Rain and wash water must stay out of the joint between a charging connector's nose and its handle. One seal per connector, 20,000 a year.

The groove is in the nose. Taking its floor as datum and the connector's axis as centre:

- The nose's outline is 71 mm wide, 28.5 high above centre and 35.5 below. Its top is flat for 30 mm, and elliptical quarters join the rest.
- The groove runs from 1 to 3.3 mm inside that outline.
- The handle's flat rim, 3 mm wide from the same outline, comes to rest 1.6 mm above the floor.
- Four small tapping screws into plastic close the joint, so little force is available.
- Service is from -25 to 40 °C for the connector's life, closed once.

Four small screws into plastic cannot press a hard seal round a path of about 200 mm. I use silicone of 30 Shore A, which also stays soft at -25 °C.

The path is not round, so a stock O-ring would have to be coaxed into the corners. An endless ring pressed to the groove's own shape drops in and has no joint to leak.

The section is 1.4 mm wide and 2.0 mm high, centred in the groove 2.15 mm inside the outline. The handle stops 1.6 mm above the floor, so the squeeze is 0.4 / 2.0 = 20%. Squeezed, the ring widens to about 1.4 × 2.0 / 1.6 = 1.75 mm in a 2.3 mm groove, so it never fills it and cannot hold the joint open.

The mould parts half way up. Its flash is then on the sides, and the two faces that seal stay clean.

CAD program (FreeCAD, mm):

```python
"""Nose gasket."""

from math import cos, radians
import FreeCAD as App
import Part
from FreeCAD import Vector

SQUEEZE = 0.2
HEAD_Z, NOSE_GROOVE, NOSE_SEAL_W = 1.6, (1, 3.3), 1.4  # the nose bears on the handle's rim outside its gasket's groove
HEAD_ROWS = [(HEAD_Z, 35.5, 28.5, 35.5, 15), (17, 34, 28, 34, 14), (34, 29, 26.8, 29, 12), (50, 23, 25, 23.5, 10)]


def section(half, above, below, spine, inset):
    """A flat top closed by four quarter ellipses in one curve."""
    half, above, below = half - inset, above - inset, below - inset
    poles = [Vector(-spine, above, 0), Vector(-half, above, 0), Vector(-half, 0, 0),
             Vector(-half, -below, 0), Vector(0, -below, 0), Vector(half, -below, 0),
             Vector(half, 0, 0), Vector(half, above, 0), Vector(spine, above, 0)]
    w = cos(radians(45))
    curve = Part.BSplineCurve()
    curve.buildFromPolesMultsKnots(poles, [3, 2, 2, 2, 3], [0.0, 1.0, 2.0, 3.0, 4.0], False, 2,
                                   [1.0, w, 1.0, w, 1.0, w, 1.0, w, 1.0])
    top = Part.LineSegment(poles[-1], poles[0])
    return Part.Wire([top.toShape(), curve.toShape()])


def head_prism(inset, height):
    return Part.Face(section(*HEAD_ROWS[0][1:], inset)).extrude(Vector(0, 0, height))


middle = sum(NOSE_GROOVE) / 2
height = HEAD_Z / (1 - SQUEEZE)
gasket = head_prism(middle - NOSE_SEAL_W / 2, height).cut(head_prism(middle + NOSE_SEAL_W / 2, height))

result = gasket
Part.show(result)
```
